This piece seals and grips a cable where it enters a flameproof enclosure, by being squeezed endways until it swells inward.

- Chamber: 15.2 mm bore with a flat seat, the datum. The ring enters through a thread with a 15.7 mm core.
- Washer above: 15 mm outside, 12.5 mm bore. It starts 10.1 mm above the seat, where it should just nip the ring, and can travel to 5.1 mm.
- Cables of 10.3 to 12 mm are sealed by this piece alone and pass by hand before tightening.
- For thinner cables it surrounds a liner 12.2 mm across and 8.4 mm long. A bush flange at each end, 0.9 mm high, widens at 45° from 12.2 to 13.6 mm and must not hold the washer off.
- Thrust: up to 2,900 N, without twist.
- −55 to 130 °C, outdoors, wet.
- Quantity: 20,000 a year.

Rubber hardly changes volume, so the ring must hold enough to fill the room round the thinnest cable it seals alone. At 15.2 × 12.2 × 10.2 mm, less its coned mouths, it holds 626 mm³. Round a 10.3 mm cable the chamber has 98 mm² of section, so the ring fills it at 6.4 mm long, before the washer's limit of 5.1 mm.

The length is the 10.1 mm space plus a 0.1 mm nip. That nip closes the bore only to about 12.17 mm, and a 12 mm cable still passes.

Both mouths are coned 0.9 mm at 45°, which takes the bush flanges whole. A flat 0.6 mm wide remains at each end to bear on seat and washer, and avoids a sharp lip.

Silicone of 70 Shore A stays elastic over the whole temperature range. Compression moulding forms the bore and both cones together; cut tube would need the cones ground afterwards.

CAD program (build123d, mm):

```python
"""Sealing ring."""

from build123d import *

CHAMBER_D = 15.2
RING_L = 10.2
RING_BORE = 12.2  # passes a 12 mm cable
FLANGE_T = 0.9
outside = CHAMBER_D
bore = RING_BORE
length = RING_L
mouth = FLANGE_T

with BuildPart() as part:
    with BuildSketch():
        Circle(outside / 2)
        Circle(bore / 2, mode=Mode.SUBTRACT)
    extrude(amount=length)
    if mouth:
        chamfer(part.edges().filter_by(GeomType.CIRCLE).group_by(SortBy.RADIUS)[0], mouth)

result = part.part
```
